- Innermost of several concentric shafts in a robot's forearm; it turns the tool flange's drive.
- All positions run from the rear face of the driving gear.
- Gear: splined to 39 mm, plain 20 mm bore to 54 mm, radial M6 set screw at 43.5 mm.
- Ball bearing, 20 mm bore, 54 to 66 mm; seal lip for 20 mm up to 70.5 mm.
- From 71 to 948 mm it lies in a rotating tube of 22 mm bore, which it may not touch.
- Coupling at the wrist: splined from 956 mm, with a coned mouth. The next shaft's end stands at 979 mm.
- Splines: involute, 20 degree pressure angle, 20 mm major diameter, module 0.8, 23 teeth.
- 34 N m peak, 1,805 rpm.
- The wrist is pushed on blind, over the shaft's end.
- 3,000 a year.

Whirling decides this shaft. It is 974 mm long, and the tube round it allows no more than 22 mm. A solid 20 mm bar, taken as pinned at its ends, whirls at about 2,540 rpm, which leaves 1,805 rpm at 71% of that. It also keeps 1 mm clear of the tube.

Tempered, ground 42CrMo4 bar is straight and already fits the bearing and seal, so it is only cut, chamfered and splined.

The gear's spline is 37 mm long and the wrist's 24 mm, of which 20 mm enters the coupling. Each ends in a rounded groove for the hob. At its floor of 16.3 mm, 34 N m makes 40 MPa. The set screw's tip sits in the rear groove. A 2 mm chamfer finds the coupling's cone when the wrist goes on, and the end stops 3 mm short of the next shaft.

The model, in build123d:

```python
"""J6 drive shaft. z runs toward the wrist from the shaft's rear end, which stands 2 mm in front of the driving gear's rear face."""

from math import acos, atan2, cos, pi, radians, sin, tan
from build123d import *

WORLD = Location()
PLAY = 0.04
DRIVE_SHAFTS = {"J4": (45, 35, 218, 951), "J5": (30, 22, 177, 1054), "J6": (20, 0, 108, 1082)}  # outside, bore, from, to; the last two run along the forearm, where the J6 gear's rear face is at 106
SPLINES = {15: (0.5, 6), 20: (0.8, 9), 30: (0.6, 8), 45: (1, 10)}
DRIVE_SPLINES, LEAD_IN = {"J4": (16, 26), "J5": (12, 30), "J6": (37, 24)}, 2  # lengths at the elbow and at the wrist
RELIEF_CORNER = 4  # the long shafts' reliefs are rounded
BACKLASH = 0.16  # of gears; this shaft's splines are cut with PLAY instead


def spline_teeth(d):
    return round(d / SPLINES[d][0]) - 2


def spline_relief(d, length, end=0):
    """The groove behind a spline that starts at z = 0, or that runs up to a shaft's far end: diameter, start and width."""
    module, width = SPLINES[d]
    return d - 4.5 * module - 0.1, end - length - width if end else length, width


def up(z, turn=0):
    return Pos(0, 0, z) * Rot(0, 0, turn)


def belt(circles, inset=0):
    """The face inside a belt laid round the circles, drawn in by inset."""
    discs = [(Vector(x, y), r - inset) for x, y, r in circles]
    if len(discs) == 1:
        return Face(Wire.make_circle(discs[0][1], Plane(discs[0][0])))
    pairs = list(zip(discs, discs[1:] + discs[:1]))
    normals = [atan2((b - a).Y, (b - a).X) - acos((ra - rb) / (b - a).length) for (a, ra), (b, rb) in pairs]
    edges = []
    for k, ((a, ra), (b, rb)) in enumerate(pairs):
        sweep = (normals[k] - normals[k - 1]) % (2 * pi) - (2 * pi if ra < 0 else 0)
        ways = [Vector(cos(t), sin(t)) for t in (normals[k - 1], normals[k - 1] + sweep / 2, normals[k])]
        edges += [Edge.make_three_point_arc(*(a + way * ra for way in ways)), Edge.make_line(a + ways[2] * ra, b + ways[2] * rb)]
    return Face(Wire(edges))


def blended(points):
    """A polygon of (x, y) or (x, y, corner radius)."""
    with BuildSketch() as sketch:
        with BuildLine():
            Polyline([point[:2] for point in points], close=True)
        make_face()
        for x, y, radius in (point for point in points if len(point) == 3):
            fillet(sketch.vertices().sort_by_distance((x, y, 0))[0], radius)
    return sketch.sketch


def spun(points, place=WORLD):
    """A polygon of (radius, z) turned about z."""
    with BuildPart() as part:
        revolve(Plane.XZ * blended(points), Axis.Z)
    return place * part.part


def ring(bore, d, start, end, place=WORLD):
    return spun([(bore / 2, start), (d / 2, start), (d / 2, end), (bore / 2, end)], place)


def bar(bore, d, length, lead_in):
    """A length of bar or tube, chamfered at both ends."""
    return spun([(bore / 2, 0), *stairs([(d, length)], 1, chamfer=lead_in), (bore / 2, length)])


def cut(*tools):
    add(list(tools), mode=Mode.SUBTRACT)


def stairs(steps, way, start=0, chamfer=0.5):
    """(radius, z) along turned steps, with a lead-in on each edge; way is 1 outside and -1 in a bore."""
    points = []
    for k, (d, end) in enumerate(steps):
        r, broken = d / 2, d / 2 - way * chamfer
        first = d and (k == 0 or way * (d - steps[k - 1][0]) > 2 * chamfer)
        last = d and (k == len(steps) - 1 or way * (d - steps[k + 1][0]) > 2 * chamfer)
        points += [(broken, start), (r, start + chamfer)] if first else [(r, start)]
        points += [(r, end - chamfer), (broken, end)] if last else [(r, end)]
        start = end
    return points


def gap_angle(module, teeth, r, backlash):
    """Half the angle of a tooth gap of a 20 degree involute gear, at the radius r."""
    pitch = module * teeth / 2
    pressure = acos(min(pitch * cos(radians(20)) / r, 1))
    return (pi * module + backlash) / (4 * pitch) + tan(pressure) - pressure - tan(radians(20)) + radians(20)


def gap_flank(module, teeth, backlash=BACKLASH):
    """Half a tooth gap: (radius, angle from the gap's middle), from the root to past the tip."""
    pitch = module * teeth / 2
    base, root, tip = pitch * cos(radians(20)), pitch - 1.25 * module, pitch + 1.1 * module
    start = max(base, root + 0.2 * module)
    return [(r, gap_angle(module, teeth, r, backlash)) for r in (root, start, (start + tip) / 2, tip)]


def gap_face(flank, point):
    """A tooth gap, from a flank and the point that a radius and an angle stand for."""
    left, right = ([point(r, way * a) for r, a in flank] for way in (1, -1))
    lines = [(left[0], left[1]), (left[-1], right[-1]), (right[1], right[0]), (right[0], left[0])]
    return Face(Wire([Edge.make_three_point_arc(*left[1:]), Edge.make_three_point_arc(*right[1:]), *(Edge.make_line(*line) for line in lines)]))


def grooves(flank, count, start, end, phase):
    """Straight grooves of one profile, evenly spaced round z."""
    groove = Solid.extrude(gap_face(flank, lambda r, a: Vector(r * cos(a), r * sin(a), start)), (0, 0, end - start))
    return [up(0, 360 * (k + phase) / count) * groove for k in range(count)]


def spur_gaps(module, teeth, start, end, backlash=BACKLASH):
    """The gaps of a spur gear that has a tooth on +x."""
    return grooves(gap_flank(module, teeth, backlash), teeth, start, end + 0.5, 0.5)


def shaft_spline(d, length, end=0, corner=0):
    """The relief and the gaps of a spline that has a tooth on +x."""
    floor, z, width = spline_relief(d, length, end)
    start = end - length if end else 0
    if corner:
        relief = Solid.revolve(Plane.XZ * belt([(floor / 2 + corner, z + along, corner) for along in (0.5, width - 0.5)]), 360, Axis.Z)
    else:
        relief = ring(floor, d + 1, z, z + width)
    return [relief], spur_gaps(SPLINES[d][0], spline_teeth(d), start, start + length, PLAY)


axis = "J6"

(d, bore, start, end), (rear, front) = DRIVE_SHAFTS[axis], DRIVE_SPLINES[axis]
with BuildPart() as part:
    add(bar(bore, d, end - start, LEAD_IN))
    for tools in (*shaft_spline(d, rear, 0, RELIEF_CORNER), *shaft_spline(d, front, end - start, RELIEF_CORNER)):
        cut(*tools)

result = part.part
```
